A technician hooks a finger into this handle to unlatch an optical module and draw it from a switch.

- It grips the steel tongue of the latch: 0.5 mm thick, 14 mm wide, reaching 4.4 mm forward from the handle's rear face. The tongue has four 2.2 mm holes, 2.3 mm from that face, at 1.6 and 4.8 mm each side of the centre line.
- Pull: up to 50 N, straight forward.
- Fibre plugs lie 1.1 mm above the tongue's middle plane, and their clips may press on the handle; it must give way without damage.
- Room: 1.25 mm below that plane, 18.35 mm wide, 38 mm forward.
- Indoor use, handled often. 50,000 a year.

The handle must be soft enough to bend under a plug's clip, yet hold 50 N on a thin steel tongue. TPU moulded straight onto the tongue does both. The mould parts in the tongue's middle plane.

Thickness is 2 mm, 1 mm each side of that plane, which keeps the top just under the plugs. The rubber runs through the four holes and forms pins in double shear: 50 / (8 x 3.8) = 1.6 MPa, so the joint doesn't depend on adhesion.

A window 10.4 x 13 mm takes a fingertip. It leaves a band 2.7 mm wide on each side, which sees 50 / (2 x 2.7 x 2), about 5 MPa. The length of 31.6 mm brings the grip forward, clear of the port face. Front corners have 4.5 mm radii and the edges of both faces 0.3, for the fingers.

CAD program (FreeCAD, mm):

```python
"""Pull tab. Origin in the middle of its rear face."""

import FreeCAD as App
import Part
from FreeCAD import Vector

HALF_W = 18.35 / 2
EDGE_R = 0.3
STRIP_T = 0.5
APRON_X, ANCHOR_X, ANCHOR_Y, ANCHOR_R = -34, -40.3, 7, 1
KEY_HOLE_X, KEY_HOLE_YS, KEY_HOLE_D = -38.2, (-4.8, -1.6, 1.6, 4.8), 2.2
TAB_X, TAB_L, TAB_T, TAB_R, TAB_BOW = -35.9, 31.6, 2, 4.5, 1.2
GRIP_X, GRIP_L, GRIP_W, GRIP_RS = -13.1, 10.4, 13, (4.5, 1.2)


def upright_edges(shape, x):
    """The edges of the shape that run along Z at the given x."""
    return [
        e for e in shape.Edges
        if abs(e.tangentAt(e.FirstParameter).z) > 0.999
        and all(abs(v.X - x) < 1e-5 for v in e.Vertexes)
    ]


def make_tongue():
    """The steel tongue of the latch, in the tab's frame."""
    front, rear = ANCHOR_X - TAB_X, APRON_X - TAB_X
    tongue = Part.makeBox(rear - front, 2 * ANCHOR_Y, STRIP_T,
                          Vector(front, -ANCHOR_Y, -STRIP_T / 2))
    tongue = tongue.makeFillet(ANCHOR_R, upright_edges(tongue, front))
    holes = [
        Part.makeCylinder(KEY_HOLE_D / 2, 2 * STRIP_T,
                          Vector(KEY_HOLE_X - TAB_X, y, -STRIP_T))
        for y in KEY_HOLE_YS
    ]
    return tongue.cut(holes)


keyed = True

grip = Part.makeBox(GRIP_L, GRIP_W, 2 * TAB_T,
                    Vector(GRIP_X - GRIP_L / 2, -GRIP_W / 2, -TAB_T))
grip = grip.makeFillet(GRIP_RS[0], upright_edges(grip, GRIP_X - GRIP_L / 2))
grip = grip.makeFillet(GRIP_RS[1], upright_edges(grip, GRIP_X + GRIP_L / 2))

z = -TAB_T / 2
p1 = Vector(TAB_BOW - TAB_L, -HALF_W, z)
p2 = Vector(0, -HALF_W, z)
p3 = Vector(0, HALF_W, z)
p4 = Vector(TAB_BOW - TAB_L, HALF_W, z)
outline = Part.Wire([
    Part.LineSegment(p1, p2).toShape(),
    Part.LineSegment(p2, p3).toShape(),
    Part.LineSegment(p3, p4).toShape(),
    Part.Arc(p4, Vector(-TAB_L, 0, z), p1).toShape(),
])
tab = Part.Face(outline).extrude(Vector(0, 0, TAB_T))
tab = tab.makeFillet(TAB_R, upright_edges(tab, TAB_BOW - TAB_L))
tab = tab.cut(grip)
rims = [e for f in tab.Faces if abs(f.normalAt(0, 0).z) > 0.999 for e in f.Edges]
tab = tab.makeFillet(EDGE_R, rims)
if keyed:  # the rubber runs through the holes of the steel tongue
    tab = tab.cut(make_tongue())

result = tab
Part.show(result)
```
